Over a drone's two battery packs runs a thin sheet bridge with the satellite receivers, held up by one of these at each side. The datum is the hub deck's top face: the bridge's underside lies 220.5 mm above it, and both sheets have M3 clearance holes 28 mm either side of the upright's middle, 112 mm out from the aircraft's centre plane. The battery bay reaches 108 mm out. A 14 mm strap behind the packs loops round the upright, from 126 to 141 mm up, and at 3 g pulls it 100 N along the packs' length; the packs' bounce adds 118 N of upward pull. It works outdoors, and we need 400 a year.

Nearly all the load lies in one plane, so the upright is a flat plate, 6 mm thick, standing in that plane. Its inner face is at 109 mm, clear of the bay.

The strap's 100 N acts about 134 mm up, giving 13.4 N m at the foot. Screws 56 mm apart turn that into 240 N each, a pull on one and a push on the other. The packs' bounce adds 59 N of pull to each, so the worse one holds 300 N. Both are M3, tapped 7.5 mm deep into the edges, with 1.5 mm of metal on each side of the thread.

Foot and head spread to 68 and 72 mm for the screws, while the waist narrows to 18 mm so that the strap has a place to sit. Triangular windows lighten both ends and stop short of the strap. Where the lower one ends, 98 mm up, 3.5 N m over 324 mm³ is 11 MPa, and the upward pull over 108 mm² adds 1 MPa.

6061 is ample at that stress. The outline, windows and 6 mm thickness are milled from one side; the edge threads follow in a jig.

The part in build123d (millimetres):

```python
"""Bridge upright, drawn lying flat: from the middle of its foot, x runs along the packs, y up from the deck's top face, and z through the thickness."""

import math
from collections import defaultdict
from build123d import *

PLATE = 1.52
FLOOR, HUB_GAP = 510, 47
ROOF = FLOOR + HUB_GAP
DECK = ROOF + PLATE
UPRIGHT_T = 6
UPRIGHT_SCREW = 28
BRIDGE_Z = 779
PITCH = {2.5: 0.45, 3: 0.5, 4: 0.7, 5: 0.8}
CUT = Mode.SUBTRACT


def both_sides(points):
    """A half outline, and its mirror image about the sketch's upright axis."""
    return points + [(-p[0], *p[1:]) for p in reversed(points) if p[0]]


def outline(points, plane=Plane.XY):
    """A closed sketch through (u, v) or (u, v, corner radius)."""
    ends = []
    for before, here, after in zip(points[-1:] + points, points, points[1:] + points[:1]):
        corner = Vector(here[:2])
        back, on = (Vector(before[:2]) - corner).normalized(), (Vector(after[:2]) - corner).normalized()
        reach = here[2] / math.tan(math.radians(back.get_angle(on) / 2)) if len(here) > 2 else 0
        ends.append((corner + back * reach, corner + on * reach, -back))
    with BuildSketch(plane) as sketch:
        with BuildLine():
            for (start, end, heading), following in zip(ends, ends[1:] + ends[:1]):
                if (end - start).length:
                    TangentArc(start, end, tangent=heading)
                Line(end, following[0])
        make_face()
    return sketch.sketch


def prism(axis, start, end, points, mode=Mode.ADD):
    """Extrudes an outline along X (points are y, z), Y (x, z) or Z (x, y)."""
    plane = {"X": Plane.YZ.offset(start), "Y": Plane.XZ.offset(-start), "Z": Plane.XY.offset(start)}[axis]
    extrude(outline(points, plane), end - start, dir=[float(axis == a) for a in "XYZ"], mode=mode)


def lathe(points, mode=Mode.ADD):
    """Revolves an outline of (radius, z) about Z."""
    revolve(outline(points, Plane.XZ), Axis.Z, mode=mode)


def drilled(at, along, d, depth, **more):
    return dict(at=tuple(at), along=tuple(along), d=d, depth=depth, **more)


def tapped(at, along, d, depth, through=False):
    return drilled(at, along, d, depth, tap=True, core=depth if through else depth + 2 * PITCH[d], blind=not through)


def cut_holes(holes):
    """Cuts a table of holes: like ones together, with core drill, drill point and countersink where they have them."""
    alike = defaultdict(list)
    for h in holes:
        alike[h["d"], h["depth"], h.get("core", 0), h.get("blind"), h.get("sink")].append(Plane(h["at"], z_dir=h["along"]))
    for (d, depth, core, blind, sink), planes in alike.items():
        r, end = ((d - PITCH[d]) / 2, core) if core > depth else (d / 2, depth)
        mouth = [(sink / 2, 0), (d / 2, (sink - d) / 2)] if sink else [(d / 2, 0)]
        step = [(r, depth), (r, core)] if core > depth else []
        with BuildPart(mode=Mode.PRIVATE) as tool:
            lathe([(0, 0), *mouth, (d / 2, depth), *step, (0, end + (0.6 * r if blind else 0))])
        with Locations(*planes):
            add(tool.part, mode=CUT)


def flat_plate(points, holes, thickness=PLATE, windows=()):
    with BuildPart() as part:
        prism("Z", 0, thickness, points)
        for window in windows:
            prism("Z", 0, thickness, window, CUT)
        cut_holes(holes)
    return part.part


UPRIGHT_H, UPRIGHT_WAIST = BRIDGE_Z - DECK, 9
UPRIGHT_HOLES = [tapped((s * UPRIGHT_SCREW, y, UPRIGHT_T / 2), (0, way, 0), 3, 7.5) for s in (-1, 1) for y, way in ((0, 1), (UPRIGHT_H, -1))]

h = UPRIGHT_H
edge = both_sides([(34, 0), (34, 12, 10), (UPRIGHT_WAIST, 100, 40), (UPRIGHT_WAIST, h - 70, 40), (36, h - 12, 10), (36, h)])

result = flat_plate(edge, UPRIGHT_HOLES, UPRIGHT_T, [[(-25, 4, 4), (25, 4, 4), (0, 112, 4)], [(-27, h - 4, 4), (0, h - 76, 4), (27, h - 4, 4)]])
```
